Lower half of a ring-shaped liquid nitrogen vessel, which stands in vacuum and cools copper screens inside the ring. Heights are from the joint with the upper half.

- Upper half: meets this one on a flat lip 586 mm across. Liquid stands up to 52 mm above the joint, and the whole vessel must hold 7.5 l.
- Inner wall: a stainless sleeve, 482.4 mm outside, reaching down to -84 mm. The screens' heat enters it right down to its foot, so the last liquid must lie there.
- Three upright blades, 1.5 mm thick and 120° apart, carry the vessel under its lip and touch its wall, 574 mm across, from -5 to -21 mm.
- Housing: 624 mm bore, at 10 to 40 °C. Stay 4 mm clear, and take up little radiant heat.
- 1 bar inside, vacuum outside, -196 °C; 3 g sideways when empty.
- Joints must be leak-tight and reachable from outside.
- 60 a year, with the upper half to the same lip and sleeve sizes.

The last liquid has to lie against the sleeve, so the floor slopes down toward it at 30°. Above the floor the wall is straight. This half holds 74,200 mm² × 48 mm plus 0.9 l over the slope, about 4.5 l, well over half of the 7.5 l.

At the inner edge the sheet turns down into a cuff, 482.8 mm inside, that laps the sleeve with 0.2 mm of play all round. The bend above it leads the sleeve in. The sleeve stands 3 mm proud of the cuff, which gives a corner for the weld on the vacuum side, where the torch reaches it.

The lip stands 6 mm outside the wall. It takes the edge weld to the upper half and rests on the blades.

The half is spun from 1 mm 304L, which stays tough at -196 °C, and left bare, as paint would take up more radiant heat. One mandrel can serve both halves. Stress in the vessel and its supports at 3 g peaks at an estimated 171 MPa against a yield near 200, which is still to be tested.

The model, in OpenSCAD:

```openscad
// Vessel bottom.

$fn = 360;

WELD_GAP = 0.2;
CONE = 30;
SLOPE = tan(CONE);
VESSEL_BORE_R = 240;
VESSEL_R = 287;
VESSEL_LIP_R = 293;
VESSEL_HALF = 81;
VESSEL_T = 1;
VESSEL_KNUCKLE = 8;
CUFF = 7;
SLEEVE_T = 1.2;

BEND_STEPS = 16;

// The arc that rounds a corner of a line, from heading a to heading b.
// The arc lies a distance off to the right of the line.
function bend(corner, radius, a, b, off) =
    let (
        side = sign(b - a),
        mid = (a + b) / 2 + 90 * side,
        centre = corner + radius / cos((b - a) / 2) * [cos(mid), sin(mid)],
        r = radius + side * off
    )
    [for (i = [0 : BEND_STEPS])
        let (t = a + (b - a) * i / BEND_STEPS - 90 * side)
        centre + r * [cos(t), sin(t)]];

// From the cuff's lower end, where the spun floor has been parted off, to the lip. The cuff laps the sleeve, and its bend leads the sleeve in.
function vessel_line(off) =
    let (
        cuff = VESSEL_BORE_R + SLEEVE_T + WELD_GAP,
        wall = VESSEL_R - VESSEL_T,
        root = CUFF - VESSEL_HALF
    )
    concat(
        [[cuff + off, -VESSEL_HALF]],
        bend([cuff, root], 3 * VESSEL_T, 90, CONE, off),
        bend([wall, root + (wall - cuff) * SLOPE], VESSEL_KNUCKLE, CONE, 90, off),
        bend([wall, 0], 3 * VESSEL_T, 90, 0, off),
        [[VESSEL_LIP_R, -off]]
    );

// The section of a sheet that lies between its inside and outside lines.
module sheet_section(inside, outside) {
    polygon(concat(inside, [for (i = [len(outside) - 1 : -1 : 0]) outside[i]]));
}

rotate_extrude()
    sheet_section(vessel_line(0), vessel_line(VESSEL_T));
```
